The forearm of a welding robot rolls in one crossed roller bearing. This part holds the bearing's outer ring in its housing, and seals the front.

Distances run forward from the bearing's front face.
- Bearing: 145 mm outside; its outer ring's face reaches in to about 134 mm.
- Aluminium housing: 145 mm bore, ending at 3 mm. Its own screws, on a 180 mm circle in 9.5 mm counterbores, must stay accessible.
- Rotary seal 130 × 142 × 7, running on a 130 mm track that is full size from 8.5 to 18 mm.
- The forearm's root turns past at 18 mm.
- Tilting moment: up to 412 N m.
- A 6 mm gauge pin through the forearm, 78 mm from the axis, must find this part at the zero position.
- Grease inside, spatter outside; 1,500 a year.

The clamping face must seat on the bearing ring before anything else touches. A 144.96 mm pilot enters the housing and presses on the ring, while the flange stops 0.3 mm short of the housing; liquid gasket fills that gap.

Nothing rubs on the cap itself, so light 6061-T6 will do, turned from tube to save metal. The seal sits in a 142 mm bore, 7 mm deep, against a shoulder of 134 mm bore.

The outside is 170 mm, just clear of the housing screws' counterbores. Eight M4 screws stand on a 156 mm circle, midway between seal bore and rim, with 3.2 mm of wall on each side. Tilting loads the worst one with 4 × 412 / (8 × 0.156) = 1.3 kN, well below its preload of about 5.8 kN.

The cap ends at 15 mm and its screw heads at 16, clear of the turning forearm. A reamed 6 mm hole between two screws takes the gauge pin.

The part in build123d (millimetres):

```python
"""J4 bearing cap. z runs forward along the forearm's roll axis; the bearing's front face, from which the brief measures, lies at z = 162."""

import math
from collections import namedtuple
from build123d import *

LEAD_IN = 0.5
PLAY = 0.04
CLEAR = {3: 3.4, 4: 4.5, 5: 5.5, 6: 6.6, 8: 9, 10: 11, 12: 13.5}
SINK = {3: 6, 4: 7.5, 5: 9.5, 6: 11, 8: 14, 10: 18, 12: 20}
BACKLASH = 0.06  # off each tooth of an ordinary gear
ZERO_PIN = 6
NIP = 0.3  # gap under a cap or flange, so that it clamps its bearing ring; liquid gasket fills it
WAIST_R = 4
R_ZERO_R = 78
R_BEARING, R_BEARING_AT = (110, 145, 15), 147
R_HOUSING_END = 165
R_CAP_END = 177


def polar(r, angle):
    return r * math.cos(math.radians(angle)), r * math.sin(math.radians(angle))


def up(z):
    return Pos(0, 0, z)


def spin(angle):
    return Rot(0, 0, angle)


def ring(frame, pcd, count, start=0):
    return [frame * Pos(*polar(pcd / 2, start + k * 360 / count)) for k in range(count)]


def lifted(places, z):
    return [p * up(z) for p in places]


def wrapped(circles, inset=0):
    """The face whose edge runs anticlockwise round circles (u, v, r); a negative r is a hollow."""
    circles = [(Vector(u, v), r - inset) for u, v, r in circles]
    lines = []
    for (a, ra), (b, rb) in zip(circles, circles[1:] + circles[:1]):
        angle = math.atan2((b - a).Y, (b - a).X) - math.acos((ra - rb) / (b - a).length)
        out = Vector(math.cos(angle), math.sin(angle))
        lines.append((a + out * ra, b + out * rb))
    edges = []
    for (p, q), (s, _) in zip(lines, lines[1:] + lines[:1]):
        edges += [Edge.make_line(p, q), Edge.make_tangent_arc(q, q - p, s)]
    return Face(Wire(edges))


def across(axis, level):
    return {"x": Plane.YZ.offset(level), "y": Plane.XZ.offset(-level), "z": Plane.XY.offset(level)}[axis]


def sketch(circles, inset=0):
    if len(circles) > 1:
        return wrapped(circles, inset)
    u, v, r = circles[0]
    return Pos(u, v) * Face(Wire.make_circle(r - inset))


def slab(circles, axis, start, end, draft=0, edge=0, inset=0):
    """An outline extruded along an axis; it narrows by draft toward its end, whose edge is rounded."""
    plane, length = across(axis, start), (start - end) if axis == "y" else (end - start)
    if length < 0:
        plane, circles = -plane, [(u, -v, r) for u, v, r in circles[::-1]]
    face, length = sketch(circles, inset), abs(length)
    if draft:
        top = up(length) * sketch(circles, inset + length * math.tan(math.radians(draft)))
        solid = Solid.make_loft([face.outer_wire(), top.outer_wire()], ruled=True)
    else:
        solid = Solid.extrude(face, (0, 0, length))
    if edge:
        solid = solid.fillet(edge, solid.faces().sort_by(Axis.Z)[-1].edges())
    return plane.location * solid


def steps(start, *runs):
    """Corners (r, z) of stepped diameters: from z = start, each run is (diameter, z at its end)."""
    corners = []
    for d, end in runs:
        corners += [(d / 2, start), (d / 2, end)]
        start = end
    return corners


def section(outside, inside=None, lead=LEAD_IN):
    """Half section of a turned piece, with a lead-in on each outer corner."""
    corners = outside + (inside or [(0, outside[0][1]), (0, outside[-1][1])])[::-1]
    out = []
    for a, b, c in zip(corners[-1:] + corners, corners, corners[1:] + corners[:1]):
        back, on = Vector(a) - Vector(b), Vector(c) - Vector(b)
        if lead and b[0] and on.cross(back).Z > 0 and abs(on.dot(back)) < 1e-6 and min(back.length, on.length) > 2.3 * lead:
            out += [tuple(Vector(b) + way.normalized() * lead)[:2] for way in (back, on)]
        else:
            out.append(b)
    return out


def half(corners):
    return Face(Wire.make_polygon([(r, 0, z) for r, z in corners]))


def gear_outline(module, teeth, thin):
    """Involute spur teeth of 20 degrees, with a gap on +x."""
    pitch, angle = module * teeth / 2, math.radians(20)
    base, root, tip = pitch * math.cos(angle), pitch - 1.25 * module, pitch + module

    def flank(r, middle, side):
        roll = math.acos(min(base / r, 1))
        thick = (math.pi * module - 2 * thin) / (4 * pitch) + math.tan(angle) - angle - math.tan(roll) + roll
        return Vector(polar(r, middle + side * math.degrees(thick)))

    edges, low = [], max(base, root)
    for k in range(teeth):
        middle = (k + 0.5) * 360 / teeth
        for side in (-1, 1):
            edges.append(Edge.make_three_point_arc(*(flank(r, middle, side) for r in (low, (low + tip) / 2, tip))))
            if low > root:
                edges.append(Edge.make_line(flank(root, middle, side), flank(low, middle, side)))
        edges += [Edge.make_line(flank(tip, middle, -1), flank(tip, middle, 1)), Edge.make_line(flank(root, middle, 1), flank(root, middle + 360 / teeth, -1))]
    return Face(Wire(edges))


Cut = namedtuple("Cut", "kind at d depth cored outline over", defaults=(0, None, 0))


def drilled(places, d, depth, over=0):
    return [Cut("drill", p, d, depth, over=over) for p in places]


def reamed(places, d, depth):
    return drilled(places, round(d - 0.2, 1), depth + 1) + [Cut("ream", p, d, depth) for p in places]


def spotted(places, d, depth=0, over=0):
    return [Cut("sink", p, d, depth, over=over) for p in places]


def counterbored(places, m, sunk, depth):
    return spotted(places, SINK[m], sunk) + drilled(places, CLEAR[m], depth)


def cutter(cut):
    """The room that a feature leaves."""
    r, low, high = cut.d / 2, -cut.depth, cut.over
    if cut.kind in ("pocket", "channel"):
        return cut.at * slab(cut.outline, "z", low, high)
    if cut.kind == "groove":
        return cut.at * Solid.extrude(cut.outline, (0, 0, low))
    if cut.kind == "keyway":
        return cut.at * slab([(0, -r, r), (0, r, r)], "z", low, high)
    mouth = [(r, -LEAD_IN), (r + LEAD_IN, 0)] if cut.kind == "seat" else [(r, high)]
    point = r * math.tan(math.radians(20)) if cut.kind == "drill" else 0
    return cut.at * Solid.revolve(half([(0, low - point), (r, low), *mouth, (0, high)]), 360, Axis.Z)


def machined(cuts):
    """Takes the features out of the piece that is being built, one kind after the other."""
    for kind in dict.fromkeys(c.kind for c in cuts):
        add([cutter(c) for c in cuts if c.kind == kind], mode=Mode.SUBTRACT)


R_ZERO = spin(-45) * Pos(R_ZERO_R, 0)
Turned = namedtuple("Turned", "section cuts teeth slot thin waist", defaults=((), None, None, BACKLASH, None))
R_BEARING_END = R_BEARING_AT + R_BEARING[2]
R_CAP_SCREWS = ring(Pos(), 156, 8, 22.5)
R_CAP = Turned(section(steps(R_BEARING_END, (R_BEARING[1] - PLAY, R_HOUSING_END + NIP), (170, R_CAP_END)), steps(R_BEARING_END, (134, 170), (142, R_CAP_END))),
               [*counterbored(lifted(R_CAP_SCREWS, R_CAP_END), 4, 3, 12.5), *reamed([up(R_CAP_END) * R_ZERO], ZERO_PIN, 7)])
piece = R_CAP

with BuildPart() as part:
    revolve(half(piece.section), Axis.Z)
    if piece.teeth:
        module, teeth, start, end = piece.teeth
        gaps = Face(Wire.make_circle(module * (teeth / 2 + 2)), [gear_outline(module, teeth, piece.thin).outer_wire()])
        extrude(up(start) * gaps, end - start, (0, 0, 1), mode=Mode.SUBTRACT)
    if piece.slot:
        width, out, start, end = piece.slot
        with Locations((out / 2, 0, (start + end) / 2)):
            Box(out, width, end - start, mode=Mode.SUBTRACT)
    if piece.waist:
        d, start, end = piece.waist
        with BuildSketch(Plane.XZ), Locations((d / 2 + WAIST_R, (start + end) / 2)):
            SlotCenterToCenter(end - start, 2 * WAIST_R, rotation=90)
        revolve(axis=Axis.Z, mode=Mode.SUBTRACT)
    machined(piece.cuts)

result = part.part
```
